The idler pulley of a belt slide turns on two sealed bearings, 15 x 32 x 9 mm, but its fixed axle is only 12 mm thick. A part is needed at each bearing to fill that difference and to keep the pulley central between the cheeks that hold the axle.

From the pulley's middle plane, the bearing's outer face is at 17.5 mm and the cheek's inner face at 18.6 mm. The inner ring's shoulder is about 20 mm in diameter; outside it the seal and the outer ring turn at up to 1,400 rpm. Each bearing carries up to 650 N from the belt. The part stands still with the axle. Quantity: 2,000 a year.

This is a small flanged bush, turned from free-cutting steel 11SMnPb30. The load is no problem: 650 N on a 12 mm bore over about 8 mm is 7 MPa.

The spigot is 15.01 mm, a light press in the inner ring, and 8 mm long, so it stays inside the 9 mm bearing. The bore is 12 mm and leaves a wall of 1.5 mm.

The rim sets the pulley's place. Between bearing and cheek there is 1.1 mm, and a rim of 1.0 mm leaves 0.1 mm of float on each side, so the bearings are never pinched. At 19.6 mm diameter it touches only the inner ring and clears the turning seal.

A 0.5 mm chamfer leads the spigot into the bearing.

CAD program (FreeCAD, mm):

```python
"""Idler spacer. Its spigot is pressed into an inner ring, whose face is z = 0."""

import FreeCAD as App
import Part
from FreeCAD import Vector

IDLER_BEARING = (15, 32, 9)
SPACER_RIM, SPACER_SPIGOT = (19.6, 1), (IDLER_BEARING[0] + 0.01, 8)  # the idler's spacers: diameter and length, the spigot k5
AXLE_SEATS = (12, 10)
LEAD_IN = 0.5


def turned(profile):
    """The half section of a solid of revolution about z, from (radius, z) corners."""
    points = [Vector(r, 0, z) for r, z in profile]
    return Part.Face(Part.makePolygon(points + points[:1]))


def spacer_profile():
    (rim, thick), (spigot, length), r = SPACER_RIM, SPACER_SPIGOT, AXLE_SEATS[0] / 2
    return [(r + 0.3, -length), (spigot / 2 - LEAD_IN, -length), (spigot / 2, LEAD_IN - length), (spigot / 2, 0), (rim / 2, 0), (rim / 2, thick - LEAD_IN), (rim / 2 - LEAD_IN, thick),
            (r + LEAD_IN, thick), (r, thick - LEAD_IN), (r, 0.3 - length)]


spacer = turned(spacer_profile()).revolve(Vector(0, 0, 0), Vector(0, 0, 1), 360)

result = spacer
Part.show(result)
```
